This is the main member of a ground printer's cross axis. A print carriage of 14.5 kg runs along a rail on top of it, up to 1120 mm either side of the middle.

- Datum: the middle of the plane of three mounting pads behind the part. Pads stand at -768, 0 and 768 mm, each with four M8 threads, 32 mm apart along and 60 upright.
- Belt-pulley brackets bolt to the same rear plane at ±1190 mm. Each has four M6 threads, 56 mm apart along, at 18.2 below and 21.8 above the datum.
- A steel seat strip for the rail is welded on top, with its underside 59 mm above the datum.
- All screws are driven from the front.
- The lift passes 70 mm in front of the pad plane. The hood's end walls stand 2497.6 mm apart inside.
- Sag under the carriage: below 0.1 mm. Ribs and tubes against twist are separate parts.
- 100 a year, used outdoors in dry weather.

Screws driven from the front into threads behind call for an open front, so I choose a channel rather than a closed tube. It is laser-cut from 4 mm S235 and folded twice, which puts every hole in place before bending. After welding it is powder-coated.

The section is 118 mm high, which sets its top at the strip's underside, and 36 mm deep, which leaves 34 mm to the passing lift. Its length of 2496 mm just fits between the hood's ends.

With the carriage at 1120 mm the overhang beyond the outer pad is 352 mm. The section's second moment, less its rounded corners, is about 1.31 million mm⁴, so 142 N bends it by 142 × 352³ / (3 × 210,000 × 1.31 million) = 0.0075 mm. Tilt of the beam at the outer pad adds 0.016 at most. Height therefore settles sag easily.

The rear wall has twelve 9 mm holes for the pads and eight of 6.6 mm for the brackets. An open channel is weak in twist, which is what the added ribs and tubes are for.

CAD program (CadQuery, mm):

```python
"""Beam. x runs along it, z points up and the open front faces -y. The origin is the middle of the section, 18 in front of the brief's datum: the pad plane is y = 18."""

import math
import cadquery as cq

BOTH = (-1, 1)
CLEAR = {3: 3.4, 4: 4.5, 5: 5.5, 6: 6.6, 8: 9, 10: 11}  # ISO 273, medium


def grid(dx, dy, x=0, y=0):
    """The corners of a rectangle about (x, y)."""
    return [(x + i * dx / 2, y + j * dy / 2) for i in BOTH for j in BOTH]


def row(pitch, count, middle=0):
    return [middle + pitch * (k - (count - 1) / 2) for k in range(count)]


PLATE = 4
BELT_PITCH = 5
SCAN_TEETH = (20, 20, 972)


def pitch_radius(teeth):
    return teeth * BELT_PITCH / math.tau


def centres(large, small, teeth):
    """The distance between two pulleys under a belt of so many teeth."""
    step = pitch_radius(large) - pitch_radius(small)
    free = BELT_PITCH * (teeth - (large + small) / 2)
    return (free + math.sqrt(free**2 - 8 * step**2)) / 4


RAIL_Z = 395
STRIP_H = 11.8
BEAM_L, BEAM_D, BEAM_H = 2496, 36, 118
BEAM_Z = RAIL_Z - STRIP_H - BEAM_H / 2
BEAM_PAD_XS = row(768, 3)
BEAM_BOLTS = grid(32, 60)
PULLEY_X = centres(*SCAN_TEETH) / 2
BRACKET_BOLTS = grid(56, 40, 0, 326)

beam = (
    cq.Workplane("XY")
    .box(BEAM_L, BEAM_D, BEAM_H)
    .edges("|X and >Y")
    .fillet(2 * PLATE)
    .faces("<Y or <X or >X")
    .shell(-PLATE)
)

beam = (
    beam.copyWorkplane(cq.Workplane("XZ", origin=(0, BEAM_D / 2, 0)))
    .pushPoints([(pad + x, up) for pad in BEAM_PAD_XS for x, up in BEAM_BOLTS])
    .circle(CLEAR[8] / 2)
    .cutBlind(PLATE)
    .pushPoints([(s * PULLEY_X + x, up - BEAM_Z) for s in BOTH for x, up in BRACKET_BOLTS])
    .circle(CLEAR[6] / 2)
    .cutBlind(PLATE)
)

result = beam
```
